- Job: carries a mower's cutter motor up and down to set the cutting height.
- Datum: the cutter's axis, y forward; z 0 is the top of the lead nut's flange.
- Guides: two 10 mm rods at (±48, -75).
- Nut at (0, -80): barrel 20 mm across up to z 24, flange 5 mm thick with 8.5 mm holes at x ±17. It only supports the carriage, which may rise 20 mm off it and no more.
- Travel: -81 to +8. Fixed stops at the rods lie at z -81 and 70. A fixed beam at y -92 and a lintel at y -60 cross above the carriage, and reach down to z 50.
- Motor cup: flange 112 mm across, top at z 34, four M4 screws on 50 mm radius at 45 degrees. Below the flange a bellows folds, up to 117 mm across. Motor leads leave upward.
- Height sensor's magnet, 10 × 3 mm, at (-48, -105), top at z 62.
- Load: 190 N sideways at z -168.
- Wet air; 1,500 a year.

Between the stops lie 151 mm, of which 89 are travel, so the carriage is 62 mm high at the rods. All of it goes into guidance: two bushes on one rod, 54 mm apart. With 190 N at the blades, the lower bush would take 190 × 226 / 54 = 795 N alone, or 10 MPa over 10 × 8 mm.

The second rod runs in a slot, 10.3 mm fore and aft and 11.4 mm across at its lower end. It stops rotation without fighting the first rod over their spacing.

The cup hangs from the roof of a bell, 122 mm wide and 34 mm deep, into which the bellows folds. Its mouth flares to guide the folds. A rib ties each rod's tube to the bell.

Two posts hang through the nut's flange. A screw and washer at their ends stop the rise after 20 mm.

Rod tubes, bell and posts in one piece suit a moulding. PA6-GF30 has the strength for the ribs, and walls of about 3 mm keep it light.

The part in CadQuery (millimetres):

```python
"""Carriage. About the cutter's axis; z 262 here is the brief's z 0. The left rod guides it in two bonded bushes; the right one, in a slot, keeps it from turning. Two posts slide in the lead nut's flange. Its bell carries the cup."""

import math
import cadquery as cq

SKIN = 3.0  # the bell's roof
RIB = 1.8  # at its tip
DRAFT = 1.0
SKIN_R = SKIN / 2
BOSS_R = 1
PILOT = {2.9: 2.4, 3.5: 2.8, 4.2: 3.4, 4.8: 3.9, 6.3: 5.1}  # cored holes for the screws for plastics
MAGNET_SEAT = 10.15  # bonded, north pole up, toward the height sensor
CUTTER_Y = 255
CARRIAGE_Z = 262
CARRIAGE_H = 62
CUP_SCREW_R = 50
BELL_BORE, BELL_DEPTH, BELL_WALL = 122, 34, 2.5  # in the carriage: the cup hangs from its roof, and the bellows folds into it
CUP_TOP = CARRIAGE_Z + BELL_DEPTH
CUP_SCREW_Z = CUP_TOP + 6.2
ROD_AT = (48, 180)
ROD_D = 10
SCREW_Y = 175
NUT_SCREW_X = 17
NUT_FLANGE = 5
YIELD = 20  # the carriage only rests on the nut, and rises so far over a hump
LIFT_BEAM = 20  # beam and lintel hang so far below the upper stop; the ribs pass under them
HOME_AT = (-48, 150)


def tan(degrees):
    return math.tan(math.radians(degrees))


def polar(r, degrees):
    return r * math.cos(math.radians(degrees)), r * math.sin(math.radians(degrees))


def ring_of(r, count, start=0):
    return [polar(r, start + 360 * k / count) for k in range(count)]


def peg(at, z0, z1, d, draft=DRAFT):
    """A round boss or core pin from its root at z0 to its tip of diameter d at z1."""
    length = abs(z1 - z0)
    cone = cq.Solid.makeCone(d / 2 + length * tan(draft), d / 2, length, cq.Vector(*at, z0), cq.Vector(0, 0, z1 - z0))
    return cq.Workplane(obj=cone)


def pilot(at, mouth, floor, screw):
    """The cored hole of a screw for plastics."""
    return peg(at, mouth, floor, PILOT[screw] - abs(floor - mouth) * tan(0.5), 0.5)


def rib(a, b, z0, z1, draft=0.5, z_end=None):
    """A rib from a to b, with its root at z0 and its tip at z1; with z_end it slopes to that height at b."""
    dx, dy = b[0] - a[0], b[1] - a[1]
    length, height = math.hypot(dx, dy), z1 - z0
    body = (
        cq.Workplane(cq.Plane((*a, z0), (dx, dy, 0), (0, 0, 1)))
        .rect(length, RIB + 2 * height * tan(draft), centered=(False, True))
        .extrude(height, taper=draft)
    )
    if z_end is not None:
        above = (
            cq.Workplane(cq.Plane((*a, z1), (dx, dy, 0), (dy, -dx, 0)))
            .polyline([(0, 0), (length, z_end - z1), (length, 1), (0, 1)])
            .close()
            .extrude(5, both=True)
        )
        body = body.cut(above)
    return body


def pair(at):
    return [(-at[0], at[1]), at]


CUP_SCREWS = ring_of(CUP_SCREW_R, 4, 45)
BUSH = (10, 12, 8)
NUT_POST_Z, NUT_POST_D = CARRIAGE_Z - NUT_FLANGE - YIELD, 7.5

low, top, plate, ribs = CARRIAGE_Z, CARRIAGE_Z + CARRIAGE_H, CARRIAGE_Z + 3, CARRIAGE_Z + CARRIAGE_H - LIFT_BEAM - 3
rods, nut, magnet = pair((ROD_AT[0], ROD_AT[1] - CUTTER_Y)), (0, SCREW_Y - CUTTER_Y), (HOME_AT[0], HOME_AT[1] - CUTTER_Y)
posts = pair((NUT_SCREW_X, nut[1]))
roof = CUP_TOP + SKIN

# The tray's outline, with its four outer corners rounded
half = [(57.5, nut[1] - 14), (57.5, nut[1] + 22), (36, -30)]
corners = cq.Wire.makePolygon([cq.Vector(x, y) for x, y in half + [(-x, y) for x, y in reversed(half)]], close=True)
plan = corners.fillet2D(8, [v for v in corners.Vertices() if abs(v.Center().x) > 50])

# Tray
carriage = cq.Workplane("XY").add(plan).toPending().extrude(16, taper=DRAFT).translate((0, 0, low))
pocket = (
    cq.Workplane("XY").add(plan).toPending().offset2D(-2.4)
    .extrude(plate - low - 16, taper=DRAFT)
    .translate((0, 0, low + 16))
)
carriage = carriage.cut(pocket)

# Bell, bosses, posts and ribs
carriage = carriage.union(peg((0, 0), low, roof, BELL_BORE + 2 * BELL_WALL).edges(">Z").fillet(BELL_WALL + SKIN_R))
carriage = carriage.union(peg((0, 0), roof - 1, CUP_TOP + 14, 77))
for at in rods:
    carriage = carriage.union(peg(at, plate - 1, top, BUSH[1] + 5.5, 0.5))
for at in CUP_SCREWS:
    carriage = carriage.union(peg(at, roof - 1, CUP_SCREW_Z, 10))
for at in posts:
    carriage = carriage.union(peg(at, low + 1, NUT_POST_Z, NUT_POST_D, 0.5))
for x, y in rods:
    angle = math.degrees(math.atan2(y, x))
    carriage = carriage.union(
        rib(polar(math.hypot(x, y) - 7, angle), polar(BELL_BORE / 2, angle), plate - 1, ribs, z_end=CUP_TOP - SKIN)
    )

# Upright inside corners: ribs to bell and rod bosses, tray walls to bell
carriage = (
    carriage.edges()
    .filter(lambda e: e.BoundingBox().zlen > 10 and abs(e.Center().x) < ROD_AT[0] and -70 < e.Center().y < -40)
    .fillet(SKIN_R)
)

# Inside corners around the tray's floor, and at the foot of the bosses on the roof
carriage = carriage.edges(
    cq.selectors.BoxSelector((-60, -100, plate - 0.5), (60, 0, plate + 0.5), boundingbox=True)
    + cq.selectors.BoxSelector((-50, -50, roof - 0.5), (50, 50, roof + 0.5), boundingbox=True)
).fillet(BOSS_R)

# Inside of the bell
carriage = carriage.cut(peg((0, 0), low, CUP_TOP, BELL_BORE).edges(">Z").fillet(SKIN_R))
carriage = carriage.cut(peg((0, 0), low, low + 5, BELL_BORE, 15))

# Magnet post
carriage = carriage.union(peg(magnet, low, top, 14.5, 0.5))
carriage = carriage.union(rib((magnet[0], magnet[1] + 6), (magnet[0], rods[0][1] - 7), low, ribs))

# Bush seats on the left rod, slot for the right one
carriage = (
    carriage.cut(peg(rods[0], low, low + BUSH[2], BUSH[1] + 0.1, 0.5))
    .cut(peg(rods[0], top, top - BUSH[2], BUSH[1] + 0.1, 0.5))
    .cut(peg(rods[0], low + BUSH[2], top - BUSH[2], 10.8, 0.5))
)
slot = cq.Sketch().rect(ROD_D + 1.4, ROD_D + 0.3).vertices().fillet(ROD_D / 2)
carriage = carriage.cut(cq.Workplane("XY", origin=(*rods[1], low)).placeSketch(slot).extrude(CARRIAGE_H, taper=-0.5))

# Cup opening, lead nut, magnet seat and screw holes
carriage = (
    carriage.cut(peg((0, 0), CUP_TOP + 14, CUP_TOP, 72))
    .cut(cq.Workplane("XY", origin=(*nut, low)).circle(21 / 2).extrude(plate - low))
    .cut(cq.Workplane("XY", origin=(*magnet, top - 3)).circle(MAGNET_SEAT / 2).extrude(3))
    .cut(peg(magnet, low, top - 5, 9, 0.5))
)
for at in CUP_SCREWS:
    carriage = carriage.cut(peg(at, CUP_SCREW_Z, CUP_TOP, 4.5))
for at in posts:
    carriage = carriage.cut(pilot(at, NUT_POST_Z, NUT_POST_Z + 13, 3.5)).cut(peg(at, plate, NUT_POST_Z + 15, 3, 0.5))

result = carriage
```
